Where the supply cable enters a submersible pump's motor, a rubber bush seals it. This part squeezes the bush. Heights are from the top face of the iron motor housing.
- Cable: 6.5 mm rubber cable through the middle. Above the gland it bends outward.
- Bush: 11 mm across and 8 mm long, its seat at −17.5. It must be shortened by 0.8 mm.
- Washer: 0.5 mm thick, 10.8 mm across, on top of the bush.
- Housing thread: M12 × 1, 10 mm deep from the top face.
- Cap: a 0.8 mm sheet on the housing, with a 13 mm hole round the thread.
- Pump bracket: its wall is 8.4 mm from the gland's axis.
- It is tightened with a spanner and must still come undone after years in well water, when the cable is changed.
- Annual quantity: 20,000.

Steel would rust into the iron thread, so the nut is brass CW617N, turned from 14 mm hexagon bar. The bar's flats serve as the spanner flats. Its corners reach 8.1 mm from the axis and clear the bracket's wall in any position; a 15 mm hexagon would reach 8.7 mm and foul it.

The body reaches 12 mm below the head. With the bush squeezed by 0.8 mm, the washer's top is at −9.8, so the head stands at 2.2, which is 1.4 mm above the cap. The nut therefore always bears on the rubber, with some travel left for tightening again.

The M12 × 1 thread is 8 mm long. A 2 mm relief under the head gives the threading tool room, and a plain 10.5 mm nose presses on the washer.

The bore is 7 mm, an easy fit on the cable. Through the 4 mm head it opens to 9 mm, so the cable does not bend over a sharp edge.

The part in CadQuery (millimetres):

```python
"""Gland nut. Here z = 0 is the underside of the head, which stands 2.2 mm above the housing's top face."""

import math

import cadquery as cq

GLAND_NUT_L = 12
CABLE_WAY = 7
GLAND_M = 12
GLAND_RELIEF = 2
GLAND_MOUTH = 9
GLAND_HEX = 14
GLAND_HEAD = 4


def section(points):
    """Half section through (radius, z) points."""
    return cq.Workplane("XZ").polyline(points).close()


root, crest, nose = GLAND_M / 2 - 0.75, GLAND_M / 2, GLAND_RELIEF - GLAND_NUT_L
head = cq.Workplane("XY").polygon(6, GLAND_HEX / math.cos(math.pi / 6)).extrude(GLAND_HEAD)
shank = section([(0, 0), (root, 0), (root, -GLAND_RELIEF), (crest, -GLAND_RELIEF), (crest, nose + crest - root), (root, nose),
                 (root, -GLAND_NUT_L), (0, -GLAND_NUT_L)]).revolve(360, (0, 0, 0), (0, 1, 0))
bore = section([(0, -GLAND_NUT_L), (CABLE_WAY / 2, -GLAND_NUT_L), (CABLE_WAY / 2, 0),
                (GLAND_MOUTH / 2, GLAND_HEAD), (0, GLAND_HEAD)]).revolve(360, (0, 0, 0), (0, 1, 0))
nut = head.union(shank).cut(bore)

result = nut
```
